A robot stand has four corner legs of 100 mm square steel tube, with 800 mm clear between neighbouring legs. Your part bridges that gap at the top, on the legs' centre line, and its upper face is level with their ends. A heavy steel platform lies on both.

In the worst stop one side of the platform presses down with 34 kN. Assume that all of it lands in the middle of the span. The joints are permanent and everything around is mild steel. Quantity: 12,000 a year, painted with the stand.

This is a short beam under a vertical load, so depth pays. I take rectangular tube, 80 mm wide and 150 mm high with a 6 mm wall, sawn to 800 mm. Counted as resting freely on its ends, it sees 34,000 × 800 / 4 = 6.8 kN m and about 70 MPa. Laid flat, the same tube would be some 2.7 times less stiff.

At 80 mm it is narrower than the leg, so it can be welded along both sides. S235 matches the neighbours and welds readily.

Welding closes both ends, so a 6 mm vent is drilled through one of the tall sides at mid-length. There it weakens neither the top nor the bottom wall.

The part in CadQuery (millimetres):

```python
"""Riser rail, drawn standing on end: its length runs up Z from one sawn end, its height lies along Y and its width along X."""

import cadquery as cq

LEG, RAIL_H, TUBE_WALL, LEG_PITCH = 100, 150, 6, 900
RAIL_W = 80
VENT = 6


def vent(width, run):
    return (
        cq.Workplane("YZ", origin=(-width / 2, 0, run / 2))
        .circle(VENT / 2)
        .extrude(TUBE_WALL + 1)
    )


def box_tube(width, height, run):
    bore = (
        cq.Workplane("XY")
        .rect(width - 2 * TUBE_WALL, height - 2 * TUBE_WALL)
        .extrude(run)
        .edges("|Z")
        .fillet(2)
    )
    return (
        cq.Workplane("XY")
        .rect(width, height)
        .extrude(run)
        .edges("|Z")
        .fillet(TUBE_WALL + 2)
        .cut(bore)
        .cut(vent(width, run))
    )


def make_riser_rail():
    return box_tube(RAIL_W, RAIL_H, LEG_PITCH - LEG)


result = make_riser_rail()
```
